The front of a household robot rests on one swivelling caster. Design its roller.

- Axle: a plain steel pin, 3 mm across, held 12 mm above the floor. The roller turns freely on it.
- Room in the caster's cup, from the axle's middle: 10.5 mm to each side and 13 mm upward. The cup's front wall is curved: it lies 12.9 mm ahead of the axle in the middle, and 10.1 mm ahead at 10 mm to each side.
- Load: a few newtons in normal running, and 200 N for a moment if someone steps on the nose.
- It rolls on tiles, wood and carpet, with dust and some water about, and must swivel easily when the robot turns on the spot.
- No lubrication in service.
- 50,000 a year.

Nylon runs dry on a steel pin and takes knocks, so the roller is one PA6 moulding, gated on its hub.

The axle's height sets the diameter at 24 mm. The width is 20 mm, which leaves at least 0.5 mm to each cheek of the cup. The tread is barrelled, from 24 mm in the middle to 19.6 mm at the ends. On a hard floor it touches over a short width and scrubs little as the caster swivels. The barrel also follows the cup's curved front wall, which its ends clear by 0.3 mm while the roller runs in the middle. Pushed against a cheek, it sits 0.5 mm to the side, and there the wall lies only 9.8 mm ahead, no more than the ends' radius: they rub. The ends must come down to 19 mm across, which leaves 0.3 mm even there. The rim's ends are then 0.8 mm thick, which PA6 still fills.

Both ends are cored, leaving a 2 mm web at mid-width, directly under the crown where the floor pushes. At 200 N the web beside the hub carries roughly 200 / (2 × 7) = 14 MPa. The coring also keeps hub and web to about 2 mm. The rim is less even: it grows from 1.1 mm at its ends to 3.4 mm under the crown, where it cools last and may sink slightly. A caster's tread can bear that.

The bore is 3.12 mm in the middle and opens to 3.32 mm at each end, so a core pin draws out from either side.

The model, in build123d:

```python
"""Caster roller, drawn on end: its axle lies along z, with the origin at the axle's middle."""

from build123d import *

SIDES = (1, -1)  # the roller's ends, toward +z and -z
CASTER_ROLLER_D = 24
CASTER_ROLLER_W = 20


def profile(points):
    """A closed section; a point given as [x, y] is the middle of an arc."""
    points, edges = [*points, points[0]], []
    for before, here, after in zip(points, points[1:], [*points[2:], None]):
        if isinstance(here, list):
            edges.append(Edge.make_three_point_arc(before, tuple(here), after))
        elif not isinstance(before, list):
            edges.append(Edge.make_line(before, here))
    return Face(Wire(edges))


def turned(points, at=(0, 0)):
    """A section in (r, z), revolved."""
    return Pos(*at) * Rot(Z=90) * Solid.revolve(Plane.XZ * profile(points), 360, Axis.Z)


r, w = CASTER_ROLLER_D / 2, CASTER_ROLLER_W / 2
with BuildPart() as roller:
    add(turned([(1.66, -w), (r - 2.2, -w), [r, 0], (r - 2.2, w), (1.66, w), (1.56, 0)]))
    for s in SIDES:
        add(turned([(3.4, s * w), (r - 3.3, s * w), (r - 3.45, s * 1), (3.6, s * 1)]), mode=Mode.SUBTRACT)  # cored

result = roller.part
```
